- Turns the roller cage of a small peristaltic pump. 300 are needed a year.
- Origin: middle of the cage, x toward the motor.
- Two ball bearings, 8 x 16 x 5 mm, at x −51 to −46 and 46 to 51. Their outer rings slide in the housings, so the inner rings must sit tight.
- Two bronze flanges, bore 8.02, between x 37 and 46 at each end, their hubs touching the bearings. Each has one radial M3 set screw at x ±40.5. They must come off again for new rollers.
- Motor coupling: bore 8, from x 59.5 to 70.5, M3 set screw at x 64.5. The motor's own shaft begins at x 73.
- All set screws are tightened from the same side.
- The front housing is closed at x −52.2.
- Loads: 95 N across the shaft, shared by the flanges; the motor can give 1.2 Nm.
- A split tube may wet it with water or ethanol.

Bearings, flanges and coupling all have 8 mm bores, so the shaft can be one plain diameter: stainless 303 bar, ground centreless and sawn to 119 mm. It needs no shoulders, because the flange hubs set the places of the bearings.

- **Fit:** 8.005 mm is tight in the bearings and still slides into the flanges with 0.015 mm to spare.
- **Flats:** three, each 0.5 mm deep and 5 mm long, in line under the set screws. They stop the flanges and the coupling from slipping round, and burrs from the screws stay below the round surface, so the flanges still pull off.
- **Ends:** the front end is flush with its bearing. The rear end at x 68 gives the coupling 8.5 mm to grip and stays 5 mm from the motor's shaft. Chamfers of 0.4 mm start the bearings.
- **Strength:** taken as only 7.5 mm round at the flats, 1.2 Nm on 83 mm³ is 14 N/mm².

The model, in build123d:

```python
"""Rotor shaft."""

from build123d import *

UP = (0, 0, 1)
BACK = (1, 0, 0)
CUT = Mode.SUBTRACT
flat = 0.5  # depth of the flats under set screws
rotor_half = 37
flange_t = 7
shaft_d = 8
shaft_end = 68
bearing_x = 46
bearing_w = 5
shaft_ground = shaft_d + 0.005  # k5
coupling_screws = (64.5, 76.5)


def at(point, out=UP, across=None):
    """The place at a point whose z axis points out."""
    return Plane(origin=point, x_dir=across, z_dir=out).location


def both(half):
    return -half, half


def rod(d, z, mode=Mode.ADD):
    add(Solid.make_cylinder(d / 2, z[1] - z[0], Plane.XY.offset(z[0])), mode=mode)


with BuildPart() as shaft:
    with Locations(at((0, 0, 0), BACK)):
        rod(shaft_ground, (-bearing_x - bearing_w, shaft_end))
    chamfer(shaft.edges().filter_by(GeomType.CIRCLE), 0.4)
    with Locations([(x, shaft_d / 2) for x in (*both(rotor_half + flange_t / 2), coupling_screws[0])]):
        Box(5, 2 * flat, shaft_d, mode=CUT)

result = shaft.part
```
